- Burner tip of a heating lance carried by a demolition machine. It must spread a ready-mixed oxygen and fuel stream into a broad, steady flame.
- Datum: the shoulder of the mixing tube, 25 mm in diameter.
- From that shoulder a stud, M20 × 1.5, stands 12 mm forward. The mixture leaves its end through a 6 mm bore.
- Upstream an injector draws in the fuel through a 4 mm throat. The tip must not throttle it, so its outlets need clearly more area than the throat.
- The tip works close to glowing steel and is knocked now and then. The owner swaps it by hand.
- 150 a year.

The tip sits in its own flame's heat, and copper carries that heat back from the face better than brass or steel. It is turned from bar, 25 mm in diameter to match the tube and 40 mm long, with a front that tapers to 20 mm.

The stream from the 6 mm bore first enters a chamber 16 mm wide and 16 mm long. There it slows and feeds all outlets alike. Nine holes of 1.6 mm on an 11 mm circle make the flame. Together they have 18.1 mm², against 12.6 mm² in the throat, so they don't choke the injector. The 8 mm thick front makes each hole five diameters long, which keeps the jets straight.

The M20 socket is 12 mm deep with a relief behind it, so the tip screws right up to the shoulder. Were it smooth and round, fingers couldn't draw it tight enough to seal the mixture at the shoulder, nor free it after heat. So two spanner flats, 21 mm across, are milled on it. They start 19 mm from the shoulder, 3 mm clear of the relief, and run forward until the taper ends them at 36 mm; they leave 2.5 mm of wall round the chamber. The mixing tube needs a like pair, to be held by: its designer is asked for two flats, 21 mm across and 12 mm long, that start 5 mm behind the shoulder and so leave its face whole.

The model, in CadQuery:

```python
"""Nozzle. A heating nozzle that screws on the mixing tube. Its chamber shares the mixture out to a ring of flames."""

import cadquery as cq

GAS_THREAD = 20
GAS_STUD = 12
FUEL_ROOM = 4
GAS_SOCKET = GAS_STUD + FUEL_ROOM
NOZZLE_D, NOZZLE_L, CHAMBER_D, CHAMBER_END = 25, 40, 16, 32
FLAME_D, FLAME_RING_D, FLAME_COUNT = 1.6, 11, 9
NOZZLE_FLATS, FLATS_AT = 21, GAS_SOCKET + 3  # for a spanner; they start clear of the socket's relief


def turned(profile):
    """Revolves a profile of (diameter, height) about the Z axis."""
    return (
        cq.Workplane("XZ")
        .polyline([(d / 2, z) for d, z in profile])
        .close()
        .revolve(360, (0, 0), (0, 1))
    )


# The thread that takes the mixing tube's stud, from its relief to its mouth.
gas_socket = [
    (GAS_THREAD + 0.5, GAS_SOCKET),
    (GAS_THREAD + 0.5, GAS_STUD),
    (GAS_THREAD, GAS_STUD),
    (GAS_THREAD, 0),
]

nozzle = turned([
    (NOZZLE_D - 1, 0),
    (NOZZLE_D, 0.5),
    (NOZZLE_D, NOZZLE_L / 2),
    (NOZZLE_D - 5, NOZZLE_L),
    (0, NOZZLE_L),
    (0, CHAMBER_END),
    (CHAMBER_D, CHAMBER_END),
    (CHAMBER_D, GAS_SOCKET),
    *gas_socket,
])

flames = (
    cq.Workplane("XY")
    .polarArray(FLAME_RING_D / 2, 0, 360, FLAME_COUNT)
    .circle(FLAME_D / 2)
    .extrude(NOZZLE_L + 1)
)

flat_y = (NOZZLE_D + NOZZLE_FLATS / 2) / 2
flats = (
    cq.Workplane("XY", origin=(0, 0, FLATS_AT))
    .pushPoints([(0, flat_y), (0, -flat_y)])
    .rect(2 * NOZZLE_D, NOZZLE_D - NOZZLE_FLATS / 2)
    .extrude(NOZZLE_L - FLATS_AT)  # open to the front, where the taper ends them
)

result = nozzle.cut(flames).cut(flats)
```
